Each end of a panel-washing robot's roller brush needs a piece that centres a 15 mm stub shaft in the brush's aluminium tube and passes on up to 8.5 N m. The tube has a 42 mm reamed bore and carries bristle sleeves 50 mm outside; from its end face, a 5 mm cross pin goes through tube, piece and shaft 22 mm inward, and the shaft's 19 mm collar must stop 4 mm outward. Worn brushes are exchanged by hand in a yard, the roller turns at 250 rpm in spray, and 400 pieces a year are wanted.

Since the brush is exchanged by hand, its tube must slide off this piece once the pin is driven out. The spigot is turned 0.03 mm under the tube's 42 mm bore, which still centres the roller well enough for 250 rpm.

The pin carries the torque. At the 15 mm shaft it sees 8.5 / 0.015 = 570 N on each side, which 6061 bears easily. The spigot is 36 mm long, so 14 mm of it lies beyond the pin and keeps the shaft from rocking.

A flange 50 mm in diameter and 4 mm thick covers the tube's end and gives the shaft's collar its stop. Spigot and bore are turned in one chucking, so that they run true to each other, and the pin's hole is drilled afterwards.

The model, in CadQuery:

```python
"""Brush plug. z = 0 is the end of the roller's core."""

import cadquery as cq

SLIP = 0.03
EDGE = 0.5  # lead-in chamfers
B6902 = (15, 28, 7, 19.2)
BRUSH_CORE_D, BRUSH_CORE_BORE, BRUSH_CORE_L = 50, 42, 1092  # tufted sleeves on an aluminium tube
TUFT_RINGS = 137
TUFT_PITCH = 8
PLUG_L = 36
PLUG_FLANGE = 4
CROSS_PIN = 5
CROSS_PIN_X = (TUFT_RINGS / 2 - 3) * TUFT_PITCH

PLUG_PIN_Z = CROSS_PIN_X - BRUSH_CORE_L / 2

plug = (
    cq.Workplane("XY")
    .circle(BRUSH_CORE_D / 2)
    .extrude(PLUG_FLANGE)
    .edges("%CIRCLE")
    .chamfer(EDGE)
    .copyWorkplane(cq.Workplane("XY"))
    .circle((BRUSH_CORE_BORE - SLIP) / 2)
    .extrude(-PLUG_L)
    .faces("<Z")
    .edges()
    .chamfer(EDGE)
    .copyWorkplane(cq.Workplane("XY"))
    .circle(B6902[0] / 2)
    .cutThruAll()
    .edges(cq.selectors.RadiusNthSelector(0))
    .chamfer(EDGE)
)

cross_pin = (
    cq.Workplane("YZ", origin=(0, 0, PLUG_PIN_Z))
    .circle(CROSS_PIN / 2)
    .extrude(BRUSH_CORE_D, both=True)
)

result = plug.cut(cross_pin)
```
